An air drilling in a spray gun's forged aluminium body has to start from the outside, and its mouth must be closed for good.

- The mouth is reamed to 7 mm H7, 6 mm deep on its axis. There it steps down to the 6.6 mm drilling.
- The body's polished surface slopes across the mouth at 25°, so on the low side the outer 1.7 mm of the bore is missing. Nothing may stand proud there.
- Air at up to 7 bar pushes from inside.
- The gun is washed with solvents and is never opened here again.
- The closure goes in first, before any other part, and should need no care over which way round it is.
- 10,000 a year.

At 7 bar the air pushes on the 7 mm bore with 38.5 mm² × 0.7 MPa = 27 N. That is little, so a plain pressed pin will do and a thread would only add cost.

I turn it from aluminium 6061-T6 and leave it bare, since an anodic film would change the fit and slow the retaining compound's cure. It expands with the aluminium body and the fit stays the same, warm or cold. The land is 7.05 mm across, which gives 0.02 to 0.05 mm of interference in the H7 bore. Retaining compound fills what the press fit leaves open.

The plug is 4.5 mm long. Pressed down to the step, it ends 1.5 mm below the mouth on the axis. On the low side its edge still stands 0.1 mm proud, which a bore 0.2 mm deeper would cure. Both ends taper to 6.7 mm over 0.6 mm, so either end can go in first. That leaves 3.3 mm of full land to hold and seal.

The model, in CadQuery:

```python
"""Passage plug."""

import cadquery as cq


def pressed(bore, length):
    """The profile of a piece that is pressed into a reamed bore, either end first."""
    return [(bore - 0.3, -length), (bore + 0.05, 0.6 - length), (bore + 0.05, -0.6), (bore - 0.3, 0)]


PLUG_BORE = 7
PLUG_L = 4.5
PLUG = pressed(PLUG_BORE, PLUG_L)


def spin(profile):
    """Revolves a profile, closed along its axis."""
    points = [(0, profile[0][1]), *[(d / 2, z) for d, z in profile], (0, profile[-1][1])]
    return cq.Workplane("XZ").polyline(points).close().revolve(360, (0, 0, 0), (0, 1, 0))


plug = spin(PLUG)

result = plug
```
